When a camera head reaches the end of its tilt, a dog on the moving side pushes this lever, which rocks on a fixed round boss of 38.5 mm and opens one of two switches. From the tilt axis and the seats that it lies on, the dogs' tabs, in mid-travel 65 degrees to each side of straight up, pass at radius 28 to 31.5, between 13.8 and 19.2 mm out, over a strap surface at radius 27.9; a cover allows radius 32.5 and the moving box begins 19.5 mm out, save for its hub of radius 26, which begins 4 mm out; the switch leaves lie 48.5 mm below the axis, nearly 4 mm apart, and open after 2.7 mm; a fixed 4 mm pin at radius 24.5, a quarter turn round, must end the rocking at 6.5 degrees; and washers on two posts at radius 29.8 reach in to 25.3 to keep it down. The stalled drive pushes with up to 3.3 N m; 3,000 a year, indoors.

The dogs pass well in front of the seats while the switches lie close to them, so the lever is a flat ring with one folded finger. It is laser-cut from 1.9 mm S355, tumbled and blackened.

The ring's bore is 0.3 mm wider than the boss. Its 26.5 mm outer radius puts 1.2 mm under the retaining washers. A tail 4 mm wide, reaching 51 mm from the axis, fills the gap between the leaves; 2.7 mm at 48.5 mm means a switch opens after 3.2 degrees. A window round the pin stops the lever at 6.5, so the switches are not crushed.

The middle of the finger lies at radius 28.4 to 30.3, between strap and cover, and ends 18.6 mm out, short of the box. It is 22 mm wide at the fold, where its corners reach radius 32.2, just inside the cover's 32.5, and narrows to 8. A stalled drive pushes its tip with about 115 N. That acts 15 mm from the ring's plane and twists the finger's root: 3 × 1,725 / (22 × 1.9²) = 65 MPa of shear.

CAD program (OpenSCAD, mm):

```openscad
// Tilt trip lever. Z is the tilt axis and +X points straight up; the seats are at z = -6, and "out" is toward -Z.

$fn = 192;

WALL = 3.5;  // under each bearing seat
BOSS = 38.5;
LEVER_T = 1.9;
LEVER_BEND = 2.9;
LEVER_LIFT = 2.5;
LEVER_TAIL = 51;
TAIL_W = 4;
NECK_W = 26;
LEVER_STOP = 6.5;
PIN_D = 4;

finger_r = 28.4;         // inner face
finger_w = [22, 8];      // at the root and at the tip
finger_l = [5.5, 13.8];  // from the bend to the narrow part and to the tip
pin_angle = 90;
pin_r = 24.5;
lever_r = pin_r + 2;

LEVER_Z = -WALL - LEVER_LIFT;  // the face that the trip lever lies on
root = finger_r - LEVER_BEND;
window = [PIN_D + 0.6, PIN_D + 2 * pin_r * sin(LEVER_STOP)];
eps = 0.01;

module rounded_rectangle(size, r) {
    offset(r = r)
        square([size[0] - 2 * r, size[1] - 2 * r], center = true);
}

module at_pin() {
    rotate(pin_angle)
        translate([pin_r, 0])
            children();
}

module face() {
    difference() {
        union() {
            difference() {
                circle(lever_r);
                translate([root, -finger_w[0] / 2])
                    square([root, finger_w[0]]);
            }
            translate([-LEVER_TAIL, -TAIL_W / 2])
                square([LEVER_TAIL, TAIL_W]);
            // neck
            polygon([
                [BOSS / 2, -NECK_W / 2],
                [root, -finger_w[0] / 2],
                [root, finger_w[0] / 2],
                [BOSS / 2, NECK_W / 2]
            ]);
            at_pin()
                rounded_rectangle([window[0] + 5, window[1] + 7], 2.5);
        }
        // the window round the stop pin
        at_pin()
            rounded_rectangle(window, 0.8);
        circle(BOSS / 2 + 0.15);
    }
}

// side view of the bend and the finger, from the centre of the bend
module finger_section() {
    r = LEVER_BEND;
    t = LEVER_T;
    n = $fn / 4;
    polygon(concat(
        [[-eps, r], [-eps, r + t], [0, r + t]],
        [for (i = [1 : n - 1]) let (a = 90 - 90 * i / n) (r + t) * [cos(a), sin(a)]],
        [[r + t, 0], [r + t, -finger_l[1]], [r, -finger_l[1]], [r, 0]],
        [for (i = [1 : n - 1]) let (a = 90 * i / n) r * [cos(a), sin(a)]],
        [[0, r]]
    ));
}

// front view of the finger, which tapers below the bend
module finger_outline() {
    wide = finger_w[0] / 2;
    narrow = finger_w[1] / 2;
    top = LEVER_BEND + LEVER_T + 1;
    tip = -finger_l[1] - 1;
    polygon([
        [-wide, top], [-wide, 0], [-narrow, -finger_l[0]], [-narrow, tip],
        [narrow, tip], [narrow, -finger_l[0]], [wide, 0], [wide, top]
    ]);
}

module finger() {
    translate([root, 0, LEVER_Z - LEVER_T - LEVER_BEND])
        intersection() {
            rotate([90, 0, 0])
                linear_extrude(NECK_W, center = true)
                    finger_section();
            translate([-1, 0, 0])
                rotate([90, 0, 90])
                    linear_extrude(LEVER_BEND + LEVER_T + 2)
                        finger_outline();
        }
}

// A ring that rocks on the bearing boss: the dogs push its finger, and its tail presses one of two switches.
module lever() {
    translate([0, 0, LEVER_Z - LEVER_T])
        linear_extrude(LEVER_T)
            face();
    finger();
}

lever();
```
